Three aerials leave the tail of a small quadcopter from this holder, which sits on a 4 mm post neck. Datum: the post's shoulder, 5 mm across, on its axis. A canopy seat closes the space 8 mm above; in it, a keyway 2.65 mm wide and 2.5 mm deep runs from 3.25 to 7.25 mm ahead of the axis. The canopy's skirts, 5 to 7 mm to either side, hang down to about 8.4 mm above the shoulder, and are cut away 0.5 mm clear of the tubes. Two tubes, 2.8 mm outside and 1.8 mm inside, have their lower ends 4.6 mm to either side, 2.7 mm ahead and 2.9 mm up; they rise rearward at 42.5 degrees, splay 24 degrees, and are pushed in and drawn by hand, with a wire entering from below. Between them a video aerial with a 2.5 mm stem points rearward under the canopy's tail, on 1.13 mm coax whose plug is already fitted. Crashes whip the tubes about. Make 500 a year.

Bores in five directions, joined in one small piece, suit sintering in PA12; a mould would need a core for each. The bores that fit are drilled to size afterwards.

A closed sleeve, 7.4 mm across and 8 mm high, fills the space between shoulder and seat. A tongue 2.4 mm wide stands in the keyway and stops it turning, with a gusset beneath.

Each tube socket is 6 mm deep with a 2.6 mm bore, 0.2 mm under the tube. Nylon is stiff, so the socket has a 0.6 mm slit along its top and is thinned to 0.85 mm opposite, where it can spring. A 1 mm floor stops the tube and lets the wire through.

The video socket rises at 20 degrees. A plug won't pass a 2.4 mm bore, so a 1.3 mm slot open from below takes the coax sideways. The stem fills a cross hole once it is 2.95 mm in, and is then pushed on 0.55 mm to its stop. A bore of the stem's own 2.5 mm wouldn't grip, and a crash could shake the aerial out. The bore is therefore 0.1 mm under the stem, so that the slotted wall springs onto it.

The part in build123d (millimetres):

```python
"""Aerial holder. A closed sleeve on the post's neck, with three sockets and a tongue.

The origin is on the post's axis, 10.3 mm below its shoulder; +y points rearward, z up.
"""

import math
from build123d import *

def polar(at, length, angle):
    return at[0] + length * math.cos(math.radians(angle)), at[1] + length * math.sin(math.radians(angle))


POST = (0, 17)
LEAD_IN = 0.3
SEAT_D = 7
POST_H = 20
NECK_D, NECK_Z = 4, 10.3  # the post's neck, and the height of the shoulder on which the holder stands
TUBE_D = 2.8
TUBE_WALL = 0.5
TUBE_FOOT = (4.6, 14.3, 13.2)  # lower end of the right-hand tube; its y is counted from the same zero as POST, its z from the origin
TUBE_SPLAY, TUBE_RISE = 24, 42.5
SOCKET_D, SOCKET_L, SOCKET_EDGE = 5.4, 6, 0.6
SOCKET_GRIP, SOCKET_FLOOR = 0.2, 1  # the tube stops on the floor, the aerial wire passes through it
SLIT = 0.6  # lets each socket spring in nylon
RELIEF_D, RELIEF_ANGLE = 3.7, 70  # opposite the slit the bore is opened out, so that the thinned wall is a soft spring
VIDEO_AT, VIDEO_RISE, VIDEO_D, VIDEO_L = (0, 1.5, 14), 20, 5, 8  # middle socket, for the video aerial, which passes under the tail
VIDEO_BORE, VIDEO_DEPTH = 2.4, 3.5  # for the aerial's 2.5 mm stem, onto which the slotted wall springs
COAX_W, COAX_BEND = 1.3, 3.4  # slot in its underside, in which 1.13 coax is laid with its plug on, and the lead's bend there
SIGHT_D, SIGHT_AT = 1.5, 2.2  # cross hole, which the stem fills 0.55 mm before it is home, and its distance from the mouth
SLEEVE_D, SLEEVE_H = 7.4, 8  # clamped between the post's shoulder and the canopy's seat
SLEEVE_BORE, SLEEVE_EDGE = NECK_D + 0.1, 0.15
SEAT_Z = NECK_Z + SLEEVE_H
TONGUE_W = 2.4
TONGUE_Y = (-7, -3.5)
TONGUE_H = 2.2
GUSSET_H = (1, 6)  # under the tongue, at its front and at the sleeve


def tube_plane(side):
    """z runs up the right (1) or left (-1) aerial tube from its lower end, which is placed from the post's axis."""
    x, y, z = TUBE_FOOT
    way = Vector(0, 1, 0).rotate(Axis.X, TUBE_RISE).rotate(Axis.Z, -side * TUBE_SPLAY)
    return Plane((side * x, y - POST[1], z), x_dir=Vector(0, 0, 1).cross(way), z_dir=way)


video = Plane(VIDEO_AT, x_dir=(1, 0, 0), z_dir=Vector(0, 1, 0).rotate(Axis.X, VIDEO_RISE))
with BuildPart() as holder:
    with BuildSketch(Plane.XY.offset(NECK_Z)):
        Circle(SLEEVE_D / 2)
    extrude(amount=SLEEVE_H)
    for side in (1, -1):
        with BuildSketch(tube_plane(side).offset(-SOCKET_FLOOR)):
            Circle(SOCKET_D / 2)
        extrude(amount=SOCKET_FLOOR + SOCKET_L)
        chamfer(holder.edges(Select.LAST).sort_by(tube_plane(side).location.z_axis)[-1], SOCKET_EDGE)
    with BuildSketch(video):
        Circle(VIDEO_D / 2)
    extrude(amount=VIDEO_L)
    with BuildSketch(Plane.XY.offset(SEAT_Z)):  # clear of the canopy's seat and skirts
        with Locations((0, SEAT_D / 2 + LEAD_IN)):
            Rectangle(4 * SEAT_D, 2 * SEAT_D, align=(Align.CENTER, Align.MAX))
    extrude(amount=SOCKET_D, mode=Mode.SUBTRACT)
    # Tongue, on a gusset in front of the sleeve
    (front, back), root = TONGUE_Y, -(SLEEVE_D + SLEEVE_BORE) / 4
    with BuildSketch(Plane.YZ):
        Polygon((front, SEAT_Z + TONGUE_H), (front, SEAT_Z - GUSSET_H[0]), (root, SEAT_Z - GUSSET_H[1]), (root, SEAT_Z), (back, SEAT_Z), (back, SEAT_Z + TONGUE_H), align=None)
    extrude(amount=TONGUE_W / 2, both=True)
    chamfer(holder.edges().group_by(Axis.Z)[-1], LEAD_IN)
    # Bores
    with Locations(tube_plane(1).offset(SOCKET_L), tube_plane(-1).offset(SOCKET_L)):
        CounterSinkHole((TUBE_D - SOCKET_GRIP) / 2, TUBE_D / 2 + LEAD_IN, SOCKET_L, counter_sink_angle=60)
    with Locations(video.offset(VIDEO_L)):
        CounterSinkHole(VIDEO_BORE / 2, VIDEO_BORE / 2 + LEAD_IN, VIDEO_DEPTH, counter_sink_angle=60)
    with Locations(video.offset(VIDEO_L - SIGHT_AT)):
        Cylinder(SIGHT_D / 2, VIDEO_D + 1, rotation=(0, 90, 0), mode=Mode.SUBTRACT)
    with Locations(Plane.YX.offset(-NECK_Z)):
        CounterSinkHole(SLEEVE_BORE / 2, SLEEVE_BORE / 2 + SLEEVE_EDGE, POST_H, counter_sink_angle=90)
    # Each tube's socket is slit along its top and relieved along its bottom, both through its floor
    for side in (1, -1):
        with BuildSketch(tube_plane(side).offset(-SOCKET_FLOOR)):
            with BuildLine():
                arc = CenterArc((0, 0), RELIEF_D / 2, -90 - RELIEF_ANGLE / 2, RELIEF_ANGLE)
                Polyline(arc @ 0, (0, 0), arc @ 1)
            make_face()
            Rectangle(SLIT, SOCKET_D, align=(Align.CENTER, Align.MIN))
            Circle(TUBE_D / 2 - TUBE_WALL)
        extrude(amount=SOCKET_FLOOR + SOCKET_L, mode=Mode.SUBTRACT)
    # The coax's slot: open below from the mouth to the end of the stem, then round its bend and down the sleeve
    stem = video.offset(VIDEO_L - VIDEO_DEPTH).origin
    centre, r = polar((stem.Y, stem.Z), COAX_BEND, VIDEO_RISE - 90), COAX_BEND + COAX_W / 2
    with BuildSketch(Plane.YZ):
        with BuildLine():
            above, ahead = polar(centre, r, VIDEO_RISE + 90), polar(centre, r, 180)
            out = polar(above, 2 * VIDEO_DEPTH, VIDEO_RISE)
            RadiusArc(ahead, above, r)
            Polyline(above, out, (out[0], 0), (ahead[0], 0), ahead)
        make_face()
    extrude(amount=COAX_W / 2, both=True, mode=Mode.SUBTRACT)

result = holder.part
```
